- Carries the camera of a palm-sized drone above its flight board. Datum: craft's centre, at the top face of the board's rubber grommets; nose toward -y.
- Stands on three 2.4 mm pegs at (0, -18.4) and (±18.4, 0), tops at z = 0.6. Their pilot holes take 1.2 x 7 mm screws and end at z = -5.7. The 4.2 mm grommets round the pegs must be held down to z = 0.
- Lens axis: from the lens front at (0, -14.6, 12.8), looking 25 degrees upward.
- The camera's rear board ends 13.6 mm back along that axis. It is 14.5 mm wide, with its lower edge 5.9 mm below the axis. A hot shield, 8.4 x 9 mm, stands 1.4 mm out behind it and needs air.
- Two stretched 2 mm silicone rings pull the camera back; they cross behind it 3 mm above and below the axis.
- Crash load: 3.8 g at 100 g, or 3.7 N.
- Make 300 a year.

The camera needs a ledge under its boards and something firm behind them for the rings to pull against. I use a 10.8 mm wide wedge with a ledge 5.9 mm below the axis, and a 2.2 mm back plate square to the axis. The plate leans only 25 degrees from upright, so the piece prints on its feet without support. PETG copes with the warm transmitter.

The rear board bears on two cheeks, 1 mm wide. Between them the shield sits free, with 1 mm of air behind it and a 4.5 mm vent through the plate. A 0.5 mm lip at the plate's top keeps the upper ring from slipping off.

Two 3 mm wide legs and a front neck reach the pegs. The feet are 4.4 mm across, just covering the grommets, and a 0.6 mm recess lets each one clamp on its peg while its underside holds the rubber at z = 0. At 1.6 mm thick, they keep the screw points 0.3 mm off the bottom of the pilot holes.

The part in CadQuery (millimetres):

```python
"""Camera mount."""

from math import atan2, degrees, hypot, sqrt
import cadquery as cq

MOTOR_L = 16
CAP_H = 0.8
MOTOR_TOP = MOTOR_L + CAP_H
COLLAR_H = 3.6
HOLE_SQUARE = 26
POST_R = HOLE_SQUARE / sqrt(2)
POST_H = 3.4
PEG_D, PEG_H, PEG_EDGE = 2.4, 3.4, 0.2  # the board's grommets and the mount's feet slip over them
FRAME_Z = MOTOR_TOP - COLLAR_H
BOARD_T = 0.8
GROMMET_BELOW = 0.8
GROMMET_ABOVE = 1.2
BOARD_Z = FRAME_Z + POST_H + GROMMET_BELOW
BOARD_TOP = BOARD_Z + BOARD_T
POSTS = [(0, -POST_R), (POST_R, 0), (-POST_R, 0), (0, POST_R)]
CAMERA_TILT = 25
LENS_AT = (0, -14.6, 32.2)
CAMERA_DOWN = 5.9
CAMERA_T = 0.8
TRANSMITTER_Y = 12.8
SHIELD_W = 8.4
SHIELD_T = 1.4
MOUNT_Z = BOARD_TOP + GROMMET_ABOVE
FOOT_D, FOOT_T, FOOT_HOLE, FOOT_BLEND = 4.4, 1.6, 1.4, 3
FOOT_RECESS_D = PEG_D + 0.3
FOOT_RECESS_H = FRAME_Z + POST_H + PEG_H - MOUNT_Z
LEG_W, LEG_ROOT = 3, (4.5, -10)
SEAT_W, SEAT_FRONT = 10.8, 6.7
AIR_GAP, VENT_D = 1, 4.5  # behind the transmitter's hot shield
CHEEK = SHIELD_T + AIR_GAP
BACK_Y = TRANSMITTER_Y + CAMERA_T + CHEEK
BACK_T, BACK_TOP, CHEEK_PLAY = 2.2, 4.9, 0.2
LIP, LIP_H = 0.5, 1.2  # keeps the upper band on the back plate
CAMERA = cq.Location(LENS_AT, (1, 0, 0), -CAMERA_TILT)


def foot_hole():
    """The recess that sits on a peg, with the screw's hole above it."""
    r, hole = FOOT_RECESS_D / 2, FOOT_HOLE / 2
    return (
        cq.Workplane("XZ")
        .polyline([(0, 0), (r + PEG_EDGE, 0), (r, PEG_EDGE), (r, FOOT_RECESS_H), (hole, FOOT_RECESS_H), (hole, FOOT_T), (0, FOOT_T)])
        .close()
        .revolve(360, (0, 0, 0), (0, 1, 0))
    )


lens = cq.Location((0, 0, -MOUNT_Z)) * CAMERA
under = -3 * CAMERA_DOWN
seat = (
    cq.Workplane("YZ")
    .polyline([(SEAT_FRONT, under), (BACK_Y + BACK_T, under), (BACK_Y + BACK_T, BACK_TOP - LIP_H), (BACK_Y + BACK_T + LIP, BACK_TOP),
               (BACK_Y - CHEEK, BACK_TOP), (BACK_Y - CHEEK, -CAMERA_DOWN), (SEAT_FRONT, -CAMERA_DOWN)])
    .close()
    .extrude(SEAT_W / 2, both=True)
)
# the transmitter's board bears on two cheeks, and its shield lies free between them
shield_room = (
    cq.Workplane("XY")
    .box(SHIELD_W + 2 * CHEEK_PLAY, 2 * CHEEK, 3 * CAMERA_DOWN, centered=(True, True, False))
    .translate((0, BACK_Y - CHEEK, -CAMERA_DOWN))
)
vent = cq.Workplane("XZ").circle(VENT_D / 2).extrude(2 * BACK_Y, both=True)
seat = seat.cut(shield_room).cut(vent)
below = cq.Workplane("XY").box(100, 100, 100, centered=(True, True, False)).translate((0, 0, FOOT_T - 100))
seat = cq.Workplane(obj=seat.val().moved(lens)).cut(below)
sole = seat.faces("<Z").val().BoundingBox()

neck = sole.ymin + POST_R
mount = (
    cq.Workplane("XY")
    .center(0, (sole.ymin + sole.ymax) / 2)
    .rect(SEAT_W, sole.ymax - sole.ymin)
    .extrude(FOOT_T)
    .union(cq.Workplane("XY").center(0, -POST_R + neck / 2).rect(FOOT_D, neck).extrude(FOOT_T))
    .edges("|Z")
    .filter(lambda e: abs(e.Center().y - sole.ymin) < 0.01 and abs(e.Center().x) < FOOT_D)
    .fillet(FOOT_BLEND)
)
mount = mount.union(cq.Workplane("XY").center(*POSTS[0]).circle(FOOT_D / 2).extrude(FOOT_T))
for side in (1, -1):
    root, toe = (side * LEG_ROOT[0], LEG_ROOT[1]), (side * POST_R, 0)
    dx, dy = toe[0] - root[0], toe[1] - root[1]
    leg = (
        cq.Workplane("XY")
        .center((root[0] + toe[0]) / 2, (root[1] + toe[1]) / 2)
        .slot2D(hypot(dx, dy) + LEG_W, LEG_W, degrees(atan2(dy, dx)))
        .extrude(FOOT_T)
    )
    foot = cq.Workplane("XY").center(*toe).circle(FOOT_D / 2).extrude(FOOT_T)
    mount = mount.union(leg).union(foot)
mount = mount.union(seat)
for x, y in POSTS[:3]:
    mount = mount.cut(foot_hole().translate((x, y, 0)))

result = mount
```
